At the lower end of each electric leg, thrust passes from six rods round the motor into one central fork. I need the piece between them, 300 a year.

Datum is the fork's flat face, 50 × 40 mm, and its centre. An 8 mm dowel stands 8 mm proud at the centre, and two M8 threads lie 16 mm either side of it along the 50 mm direction. The rods lie on a 100 mm circle, the first 30 degrees from that direction. Each has an 8 mm shoulder that bears on the side away from the fork, then an M6 end 18 mm long that takes a dome nut on the fork's side.

The motor's end hangs 18 mm above the datum, and nothing may touch it. Load is 6,360 N along the leg, either way. Dry workshop.

A disc does this job: a slice of aluminium bar, faced on both sides, reamed for the dowel and drilled. It is 116 mm across, which leaves 8 mm from each rod's centre to the rim and so a full seat for the shoulders.

The thickness is 12 mm. It leaves 6 mm below the motor and 6 mm of each rod's thread for its nut. The two M8 screws are countersunk, because cap heads would stand up into the motor. Below the countersinks 7.5 mm of plate remains.

Across the weakest diameter, through both screws and the dowel, 72 mm of width is left. In pull the fork hangs on the screws in that line, and three rods load each half with 3,180 N at a mean 33 mm from it. That gives 3,180 × 33 × 6 / (72 × 12²) = 61 MPa, low for 6061-T6.

The dowel centres the fork. The rod holes are drilled to 6.2 mm, which leaves 0.1 mm round each thread.

CAD program (build123d, mm):

```python
"""Foot plate."""

from build123d import *

EDGE = 0.5  # lead-in chamfer
CLEAR = {3: 3.4, 4: 4.5, 5: 5.5, 6: 6.6, 8: 9}
DOWEL_SLIP = 0.02
FORK_M = 8
FORK_SCREW_X = 16
FORK_DOWEL = 8
FOOT_D, FOOT_T = 116, 12
BAR_N = 6
CAGE_PCD = 100
CAGE_HOLE = 6.2
CAGE_ANGLE = 30


def at(angle, r, s, z=0):
    return Vector(r, s, z).rotate(Axis.Z, angle)


def ring(pcd, n, start=0):
    return [(p.X, p.Y) for p in (at(start + 360 * k / n, pcd / 2, 0) for k in range(n))]


CAGE_SPOTS = ring(CAGE_PCD, BAR_N, CAGE_ANGLE)
FORK_SPOTS = [(-FORK_SCREW_X, 0), (FORK_SCREW_X, 0)]


def contour(points, inside=False):
    """The same contour with its ends and standing corners chamfered."""
    way = -1 if inside else 1
    ends = [(points[0][0] - way, points[0][1]), *points, (points[-1][0] - way, points[-1][1])]
    out = []
    for before, (d, z, *own), after in zip(ends, ends[1:], ends[2:]):
        c = own[0] if own else EDGE
        if c and before[1] == z and after[0] == d and way * (d - before[0]) > 0:
            out += [(d - 2 * way * c, z), (d, z + c)]
        elif c and after[1] == z and before[0] == d and way * (d - after[0]) > 0:
            out += [(d, z - c), (d - 2 * way * c, z)]
        else:
            out.append((d, z))
    return out


def half_section(outside, inside=None):
    outer = contour(outside)
    inner = contour(inside, True) if inside else [(0, outer[0][1]), (0, outer[-1][1])]
    return Plane.XZ * Face(Wire.make_polygon([(d / 2, z) for d, z in outer + inner[::-1]]))


def straight(d, z0, z1, edge=EDGE):
    return [(d, z0, edge), (d, z1, edge)]


SINK = {4: 9, 8: 18}  # countersinks for ISO 10642

with BuildPart() as plate:
    revolve(half_section(straight(FOOT_D, 0, FOOT_T), straight(FORK_DOWEL + DOWEL_SLIP, 0, FOOT_T)), Axis.Z)
    with Locations(*CAGE_SPOTS):
        Hole(CAGE_HOLE / 2)
    with Locations(*[(x, y, FOOT_T) for x, y in FORK_SPOTS]):
        CounterSinkHole(CLEAR[FORK_M] / 2, SINK[FORK_M] / 2, FOOT_T, 90)

result = plate.part
```
